Some of our pipe crawlers carry a 0.3 kg laser scanner on the roof, and crews fit and remove it often. Please design the mount between the scanner and the plastic hood.

Take the mount's centre on the hood's flat top as datum, x forward, y left. The hood offers four M3 metal inserts at x ±24, y ±18. The scanner's foot is flat and comes with four M3 screws at x ±18, y ±24. The hood's top is flat for 59 mm across.

A 5 mm status lamp stands up through the hood at x +2, y −21, and its tip rises 2.6 mm above the surface. It must not touch the scanner, and its light must still be seen with the scanner on. The mount gets wet and is hosed down. We need 50 a year.

Crews will turn the scanner's screws often, so their threads belong in metal and not in the hood. A 3 mm plate of 6061 gives M3 six turns. The screws may stand out no more than 3 mm below the scanner's foot: longer ones would press on the hood's plastic before they clamp. The plate is laser-cut, then drilled, countersunk and tapped in a jig, and black anodised against the wet.

The plate measures 58 x 56 mm with 4 mm corners, inside the hood's flat top. Its own four screws are countersunk, so the scanner's foot lies flat over them. The two hole patterns are the same rectangle turned by 90 degrees, so neighbouring holes are 8.5 mm apart. Between a countersink and a thread 3.6 mm of metal remain.

The thickness also suits the lamp: its tip ends 0.4 mm below the plate's face. A 6 mm slot runs from the lamp out through the plate's right edge, so under a scanner the light leaves sideways.

The part in build123d (millimetres):

```python
"""Scanner plate, drawn where it sits on the robot: the brief's datum lies at x 22, y 0, z 207.1."""

from build123d import *

DOWN = (Align.CENTER, Align.CENTER, Align.MAX)
SIDES = (-1, 1)  # right, left
CLEARANCES = {2: 2.4, 2.5: 2.9, 3: 3.4, 4: 4.5}
COUNTERSINK = 2.25  # times the thread, for ISO 10642
CASE_TOP = 185.5
HOOD_Z = CASE_TOP
HOOD_TOP = HOOD_Z + 21.6
SCANNER_X = 22
SCANNER_PLATE = (58, 56)
SCANNER_PLATE_T = 3
SCANNER_FOOT = (48, 36)
SCANNER_SCREWS, SCANNER_TAPS = ([Pos(SCANNER_X + sx * length / 2, sy * width / 2, HOOD_TOP + SCANNER_PLATE_T) for sx in SIDES for sy in SIDES]
                                for length, width in (SCANNER_FOOT, SCANNER_FOOT[::-1]))  # the plate's own screws, and four free M3 for the scanner's foot
STATUS_LAMP = Pos(SCANNER_X + 2, -21, HOOD_TOP)
STATUS_LAMP_D = 5


def drill(places, diameter, depth):
    with Locations(*places):
        Cylinder(diameter / 2, depth, align=DOWN, mode=Mode.SUBTRACT)


def countersink(places, thread):
    with Locations(*places):
        Cone(0, COUNTERSINK * thread / 2, COUNTERSINK * thread / 2, align=DOWN, mode=Mode.SUBTRACT)


def rounded(length, width, radius):
    """A rounded rectangle as a sketch."""
    with BuildSketch(mode=Mode.PRIVATE) as sketch:
        RectangleRounded(length, width, radius)
    return sketch.sketch


def prism(sketch, plane, start, end, mode=Mode.ADD):
    """Extrudes a sketch between two offsets of a plane."""
    extrude(plane.offset(start) * sketch, end - start, dir=plane.z_dir, mode=mode)


with BuildPart() as plate:
    prism(Pos(SCANNER_X, 0) * rounded(*SCANNER_PLATE, 4), Plane.XY, HOOD_TOP, HOOD_TOP + SCANNER_PLATE_T)
    drill(SCANNER_SCREWS, CLEARANCES[3], SCANNER_PLATE_T)
    countersink(SCANNER_SCREWS, 3)
    drill(SCANNER_TAPS, 3, SCANNER_PLATE_T)
    with BuildSketch(Plane(STATUS_LAMP)):  # the lamp shines out sideways under a scanner
        SlotCenterPoint((0, -SCANNER_PLATE[1] / 2), (0, 0), STATUS_LAMP_D + 1)
    extrude(amount=SCANNER_PLATE_T, mode=Mode.SUBTRACT)

result = plate.part
```
